We need the left side member of a hand-pushed pit trolley, the one that carries the lifting gear. Measure from its rear end, along the centreline of its top face, which lies 225 mm above the floor. End plates close it, 870 mm apart. On top stand a 60 mm square post centred at 24 mm, a cylinder foot with a 60 mm base at 194, a lifting-eye boss with a 24.6 mm shank at 774, and a rubber stop with an M8 stud at 844. Inside, a 6 mm plate with its corners clipped by 12 mm is welded in from 49 to 55 mm, to back the top wall under the post's front wall. An M6 hose clip screws on at 324, 12.5 mm inboard. A 140 × 70 cross tube, lying flat, meets the inner side from the rear end to 134 mm, its underside 160 mm below the datum. Stay within 100 mm of width and at least 50 mm off the floor. Bending reaches 1.2 kN m just ahead of the cylinder foot. The post is open at the top and drains into this piece; the trolley gets washed. 20 a year.

Bending and twist together call for a closed section, so this is a sawn S355 tube, 80 wide, 160 high, with a 3 mm wall. Its section modulus is about 60 cm³, so 1.2 kN m gives 20 MPa. The depth also brings its underside level with the cross tube's.

The wall is too thin for a useful M8 or M6 thread. The stop and the hose clip therefore get 11 and 9 mm holes, each with a small countersink, for flush rivet nuts. The lifting-eye boss is welded into a 25 mm hole in the top wall only.

Water from the post enters through a 5 mm hole at 24 mm, passes the clipped corners of the plate inside and leaves through another 5 mm hole in the underside at mid-length. All the holes are drilled after sawing, and the ends stay square for their plates.

The model, in FreeCAD:

```python
"""Left leg. X runs forward from its rear end, Y outboard, Z up; the origin is on the tube's axis, 80 below the top face.
The sizes that end in _Y count from the rear castors' swivel axis, 116 behind the rear end."""

import FreeCAD as App
import Part
from FreeCAD import Vector

LEAD = 0.5  # lead-in chamfer
RIVET_NUTS = {6: (9, 13, 7), 8: (11, 15, 8)}  # hole, length as set, thread length
VENT_D = 5  # vents and drains of closed tubes
REAR = 110
TUBE_R = 6
LEG_W, LEG_H, LEG_L, LEG_WALL = 80, 160, 870, 3
CAP_T = 6
LEG_Y = REAR + CAP_T
SQUARE = 60
POST_Y = REAR + SQUARE / 2
FRONT_EYE_Y = 890
EYE_HOLE = 25
LINK_L = 820
BAR_GAP = 84
RAM_D = 42
HOSE_LANE = (RAM_D + BAR_GAP) / 4  # from the leg's centreline inboard to the hose, which runs between the lifting cylinder and the links beside it
P_CLIP_REACH = 19
LEG_CLIP_X = HOSE_LANE - P_CLIP_REACH
LEG_CLIP_Y = 440


def rounded_bar(w, h, length, r):
    """A solid bar along X with rounded long edges: w along Y, h along Z."""
    bar = Part.makeBox(length, w, h, Vector(0, -w / 2, -h / 2))
    return bar.makeFillet(r, [e for e in bar.Edges if e.BoundBox.XLength > length / 2])


def box_tube(w, h, wall, length, r=TUBE_R):
    """A hollow section along X: w along Y, h along Z."""
    outside = rounded_bar(w, h, length, r)
    inside = rounded_bar(w - 2 * wall, h - 2 * wall, length, r - wall)
    return outside.cut(inside)


def wall_hole(d, wall, position):
    """A round hole through the one wall whose outer face is at position."""
    return Part.makeCylinder(d / 2, 4 * wall, position - Vector(0, 0, 2 * wall))


def rivet_nut_hole(d, wall, position):
    """Seat of a flush rivet nut in one wall of a tube."""
    r = RIVET_NUTS[d][0] / 2
    bore = Part.makeCylinder(r, wall + 1, Vector(0, 0, -wall - 1))
    lead_in = Part.makeCone(r, r + LEAD, LEAD, Vector(0, 0, -LEAD))
    return bore.fuse(lead_in).translated(position)


with_post = True

leg = box_tube(LEG_W, LEG_H, LEG_WALL, LEG_L)
holes = [
    wall_hole(EYE_HOLE, LEG_WALL, Vector(FRONT_EYE_Y - LEG_Y, 0, LEG_H / 2)),
    wall_hole(VENT_D, LEG_WALL, Vector(LEG_L / 2, 0, -LEG_H / 2)),
]
if with_post:
    holes += [
        rivet_nut_hole(8, LEG_WALL, Vector(POST_Y + LINK_L - LEG_Y, 0, LEG_H / 2)),
        rivet_nut_hole(6, LEG_WALL, Vector(LEG_CLIP_Y - LEG_Y, -LEG_CLIP_X, LEG_H / 2)),
        wall_hole(VENT_D, LEG_WALL, Vector(POST_Y - LEG_Y, 0, LEG_H / 2)),  # drains the post
    ]
for hole in holes:
    leg = leg.cut(hole)

result = leg
Part.show(result)
```
